Design the piece that carries a robot's wheel in its two bearings and is turned by a gearmotor. Distances run from the outer bearing's outer face, along the axis.

- Bearings: bore 10, inner rings 12.6 across, from 0 to 5 and from 8.1 to 13.1 mm inward.
- Motor shaft: 4 mm with one flat, 3.5 across; its tip is 8.4 inward. It must carry torque only.
- A fixed wall stands 15.4 inward.
- Wheel: hexagon socket 12 across flats, from 0.6 to 5.6 outward, with a centre hole for an M4 screw.
- Torque 0.35 N m, 0.8 at peak. Side load 100 N either way at the tyre, 42.5 mm from the axis.
- Disinfectant mist outside; none may pass through the piece once the wheel is on.

Yearly need: 600.

Hexagon bar, 12 across flats, already has the wheel's drive on it, so I turn the axle from 303 stainless, which also stands a mist of peroxide or alcohol. Chlorine would pit it; for a chlorine disinfectant the bar must be 316.

The side load bends it with 100 × 42.5 = 4250 N mm at the outer bearing. A 9.98 journal with the M4 hole inside has a section modulus of about 95 mm³, so the stress is 45 MPa.

An 11.8 collar bears on the outer bearing's inner ring only and takes inward thrust. A circlip groove behind the inner bearing takes outward thrust. The journal slides into both bearings with 0.02 play, so retaining compound has to keep the inner rings from creeping on it.

The D-shaped hole is 0.1 larger than the motor's shaft, so the shaft floats and carries no bending. It is broached, with a 3.3 hole right through as pilot and M4 core. An undercut, 4.4 × 2, lets the broach run out and gives the shaft's tip room. Thread lock on the wheel screw seals the through hole.

CAD program (CadQuery, mm):

```python
"""Axle. z runs outward along the axis; the outer bearing's outer face lies at z = 19.4."""

import math

import cadquery as cq

PITCH = {2: 0.4, 2.5: 0.45, 3: 0.5, 4: 0.7, 6: 1}
TRACK = 148
TYRE_W = 32
DISH_DEPTH = 7
CROWN_H = 1.5
WHEEL_HEX = 12
HEX_DEPTH = 5
RIM_FACE = TYRE_W / 2
DISH_Z = RIM_FACE - DISH_DEPTH
WASHER_Z = DISH_Z + CROWN_H
HEX_FLOOR = WASHER_Z - 2.5
TUBE_L = 114
SHAFT_D, SHAFT_FLAT, SHAFT_L = 4, 3.5, 10
MOTOR_Z = 1
CAP_FACE = 4
BEARING_BORE = 10
BEARING_IN, BEARING_OUT = 6.3, 19.4  # the flanged faces of the axle's two bearings
JOURNAL_D, COLLAR_D = BEARING_BORE - 0.02, 11.8  # the axle slides into its bearings
CLIP_GROOVE = 9.6
CLIP_SLOT = 1.1
CLIP_T = 1
CLIP_PLAY = 0.1
CLIP_Z = BEARING_IN - CLIP_PLAY - CLIP_T
DRIVE_D, DRIVE_FLAT, DRIVE_MOUTH = SHAFT_D + 0.1, SHAFT_FLAT + 0.1, 5.8  # the axle floats on the motor's shaft
AXLE_BORE, AXLE_TAP = 4 - PITCH[4], 8  # one hole right through is the broach's pilot and the core of the M4; the wheel screw's thread lock seals it
UNDERCUT_D, UNDERCUT_W = 4.4, 2  # the broach runs out here, and its chips break off
WHEEL_Z = (TRACK - TUBE_L) / 2
AXLE_START, AXLE_END = CAP_FACE + 0.5, WHEEL_Z + HEX_FLOOR
DRIVE_END = MOTOR_Z + SHAFT_L
AXLE_JOURNAL = [(JOURNAL_D / 2 - 0.1, AXLE_START), (JOURNAL_D / 2, AXLE_START + 0.1), (JOURNAL_D / 2, BEARING_OUT), (COLLAR_D / 2, BEARING_OUT), (COLLAR_D / 2, AXLE_END - HEX_DEPTH), (WHEEL_HEX / 2 + 1, AXLE_END - HEX_DEPTH)]
AXLE_CHAMFER = [(WHEEL_HEX / 2 - 0.2, AXLE_END), (WHEEL_HEX / 2 + 1, AXLE_END - 0.7)]


def drive_hole():
    """The D-shaped hole that the motor's shaft turns the axle by."""
    flat_x = DRIVE_FLAT - DRIVE_D / 2
    flat_y = math.sqrt((DRIVE_D / 2) ** 2 - flat_x**2)
    return (
        cq.Workplane("XY", origin=(0, 0, AXLE_START))
        .moveTo(flat_x, -flat_y)
        .threePointArc((-DRIVE_D / 2, 0), (flat_x, flat_y))
        .close()
        .extrude(DRIVE_END - AXLE_START)
    )


turned = (
    cq.Workplane("XZ")
    .polyline([(0, AXLE_START), *AXLE_JOURNAL, *reversed(AXLE_CHAMFER), (0, AXLE_END)])
    .close()
    .revolve(360, (0, 0, 0), (0, 1, 0))
)
clip_groove = (
    cq.Workplane("XY", origin=(0, 0, CLIP_Z))
    .circle(CLIP_GROOVE / 2 + 1)
    .circle(CLIP_GROOVE / 2)
    .extrude(CLIP_SLOT)
)
undercut = cq.Workplane("XY", origin=(0, 0, DRIVE_END)).circle(UNDERCUT_D / 2).extrude(UNDERCUT_W)

axle = (
    cq.Workplane("XY", origin=(0, 0, AXLE_START))
    .polygon(6, WHEEL_HEX / math.cos(math.pi / 6))
    .extrude(AXLE_END - AXLE_START)
    .intersect(turned)
    .cut(clip_groove)
    .faces("<Z")
    .workplane()
    .cskHole(AXLE_BORE, DRIVE_MOUTH, 90)
    .cut(undercut)
    .cut(drive_hole())
    .faces(">Z")
    .workplane()
    .hole(4, AXLE_TAP)
)

result = axle
```
